Covers the underside of a live power track between plug-in boxes. It is taken off and put back by hand, without tools, and nothing may enter a live opening. Eight share a 1,184 mm housing, one every 148; gaps stay under 1 mm. That makes 160,000 a year.

In mm, x from the centre line, z from the underside, which it must not pass:
- Openings lie between x −64.2 and 46; the insulation round them ends at z 2.
- Left: a groove runs 4.5 deep into the wall at x −64.2, from z 3.5 to 6.
- Right: a lip with its face at x 61.75, from z 12.5 to 15, bevelled below. Above it the slot is 1 deeper, to x 62.75, and ends at z 21.5. Room for a fingertip lies beyond the lip, to x 75.
- A web, x 52.75 to 55.75, ends at z 4. At the middle of each strip's place it has a notch 3 wide and 2.5 deep.

Its neighbours can be at 400 V, and the air is warm.

Hooking one side and snapping the other needs no tool, and a moulded flame-retardant polycarbonate strip can do both. The panel is 1.5 thick and lies at z 0.5 to 2, against the insulation.

A toe enters the left groove by 3, with 1.5 to float. At the right two arms, 8 wide and 40 either side of the middle, carry 0.8 barbs over the lip. They bend about 12 above the panel, so the strain is near 1.5 x 1.5 x 0.8 / 12.3² = 1.2%, which polycarbonate stands many times. The panel's edge lies beside the finger room, where a fingertip hooks it down.

A rib bears on the web to set the strip sideways. A tab, 2.8 wide in the 3 mm notch, sets it lengthwise. So 147.7 of length leaves a seam of 0.3 that play opens only to about 0.6, before shrinkage in the cold.

CAD program (OpenSCAD, mm):

```openscad
/* Closure strip. Its toe is hooked in at the left, and it swings up against the liners, the insulation round the openings, until both latches spring over their lip.
A fingertip hooked over its right edge draws it down again. */

$fn = 96;

LENGTH = 1200;
WALL = 2.5;
PLAY = 0.25;
EDGE_R = 0.5;
PITCH = 23.5;
FIRST_X = -28;
BAR_XS = [for (i = [0:3]) FIRST_X + i * PITCH];
SLOT_W = 4.7;
EARTH_X = -57;
EARTH_W = 5;
PLATE_T = 8;
// for the mould
DRAFT = 1;
SHUT_OFF = 3;
MOULD_R = 0.7;
HOUSING_L = LENGTH - 2 * PLATE_T;
FLOOR_Z = 1;
WEB_T = 3;
EARTH_SLOT_X = EARTH_X - EARTH_W / 2 - SLOT_W;  // the wall that the toe's groove runs into
TOE_DEPTH = 4.5;
LATCH_X = BAR_XS[3] + (PITCH + WEB_T) / 2;
LATCH_W = 6;
LATCH_Z = 15;
LINER_Z = 2;
// on the underside
STRIPS = 8;
STRIP_GAP = 0.3;
STRIP_T = 1.5;
STRIP_PITCH = HOUSING_L / STRIPS;
STRIP_L = STRIP_PITCH - STRIP_GAP;
INDEX_W = 3;
// the strip's tab in the web's notch keeps its seams shut to IP4X
TAB_L = 2.5;
TAB_H = 4;
TAB_PLAY = 0.1;
TAB_BEVEL = 0.5;
// the toe floats sideways, and a rib bears on the last web
TOE_PLAY = 1.5;
GUIDE_T = 1.4;
GUIDE_H = 5;
// two latches: width, place, top and its thickness
ARM_W = 8;
ARM_Y = 40;
ARM_TOP = 19;
ARM_TIP = 0.8;
// free shape, with its 30 degree ramp a little into the lip's edge
BARB = 0.8;
BARB_H = 1.4;
SIDES = [-1, 1];
EPS = 0.01;

// From the toe's tip, along the panel and up a latch to the tip of its barb.
low = LINER_Z - STRIP_T;
step = [EARTH_SLOT_X + TOE_PLAY, FLOOR_Z + WALL];
tip = [step.x - TOE_DEPTH, step.y];
heel = [step.x + 1, low];
root = [LATCH_X + LATCH_W, LATCH_Z - BARB_H / 2];
edge = [root.x - (root.y - low) * tan(SHUT_OFF), low];
barb = root + [BARB, BARB_H];
top = tip.y + STRIP_T;
back = edge.x - STRIP_T;

function unit(v) = v / norm(v);

// arc of radius r in the corner p, on the way from a to b
function fillet(a, p, b, r) =
    let (
        u = unit(a - p),
        v = unit(b - p),
        half = acos(u * v) / 2,
        inward = unit(u + v),
        along = unit(v - u),
        centre = p + inward * r / sin(half),
        turn = 90 - half,
        n = ceil($fn * turn / 180)
    )
    [for (i = [0:n])
        let (t = turn * (2 * i / n - 1))
        centre + r * (sin(t) * along - cos(t) * inward)];

// profile in X and Z, extruded evenly to both sides of Y = 0
module extrude_y(length) {
    rotate([90, 0, 0])
        linear_extrude(length, center = true)
            children();
}

// profile in Y and Z, extruded along X
module extrude_x(length, center = false) {
    rotate([90, 0, 90])
        linear_extrude(length, center = center)
            children();
}

// panel with its guide rib
module panel() {
    lean = GUIDE_H * tan(DRAFT);
    rib_right = [LATCH_X + GUIDE_T, LINER_Z];
    rib_top_right = [LATCH_X + GUIDE_T - lean, LINER_Z + GUIDE_H];
    rib_top_left = [LATCH_X + lean, LINER_Z + GUIDE_H];
    rib_left = [LATCH_X, LINER_Z];
    inner_heel = [heel.x + STRIP_T, LINER_Z];
    inner_step = [step.x + STRIP_T, top];
    edge_top = [edge.x, LINER_Z];
    tip_top = [tip.x, top];

    extrude_y(STRIP_L)
        polygon(concat(
            [tip],
            fillet(tip, step, heel, EDGE_R),
            [heel, edge, edge_top],
            fillet(edge_top, rib_right, rib_top_right, EDGE_R),
            [rib_top_right, rib_top_left],
            fillet(rib_top_left, rib_left, inner_heel, EDGE_R),
            fillet(rib_left, inner_heel, inner_step, EDGE_R),
            fillet(inner_heel, inner_step, tip_top, EDGE_R),
            [tip_top]
        ));
}

module tab() {
    length = TAB_L + GUIDE_T / 2;
    half_w = INDEX_W / 2 - TAB_PLAY;
    lean = TAB_H * tan(DRAFT);
    bevel_y = half_w - lean + TAB_BEVEL * sin(DRAFT);
    bevel_z = TAB_H - TAB_BEVEL * cos(DRAFT);
    top_y = half_w - lean - TAB_BEVEL;

    translate([LATCH_X - TAB_L, 0, LINER_Z])
        intersection() {
            extrude_y(INDEX_W)
                polygon([
                    [0, -EPS], [length, -EPS], [length, 0],
                    [length - lean, TAB_H], [lean, TAB_H], [0, 0]
                ]);
            extrude_x(3 * length, center = true)
                polygon([
                    [-half_w, -EPS], [half_w, -EPS], [half_w, 0],
                    [bevel_y, bevel_z], [top_y, TAB_H],
                    [-top_y, TAB_H], [-bevel_y, bevel_z], [-half_w, 0]
                ]);
        }
}

// latch arm, its sides drafted from Z = 0
module arm_sides() {
    arm_tip_w = ARM_W - 2 * ARM_TOP * tan(DRAFT);

    translate([LATCH_X, 0, 0])
        extrude_x(2 * LATCH_W)
            polygon([
                [-ARM_W / 2, 0], [ARM_W / 2, 0],
                [arm_tip_w / 2, ARM_TOP], [-arm_tip_w / 2, ARM_TOP]
            ]);
}

module arm() {
    top_front = [root.x - PLAY, ARM_TOP];
    top_back = top_front - [ARM_TIP, 0];
    // where the arm's back rises from the panel
    foot_x = back + (top_back.x - back) * (LINER_Z - low) / (ARM_TOP - low);

    intersection() {
        extrude_y(2 * ARM_W)
            polygon(concat(
                [edge, root, barb, top_front, top_back],
                fillet(top_back, [foot_x, LINER_Z], [LATCH_X, LINER_Z], MOULD_R),
                [[back - MOULD_R, low]]
            ));
        arm_sides();
    }
}

union() {
    panel();
    tab();
    for (side = SIDES)
        translate([0, side * ARM_Y, 0])
            arm();
}
```
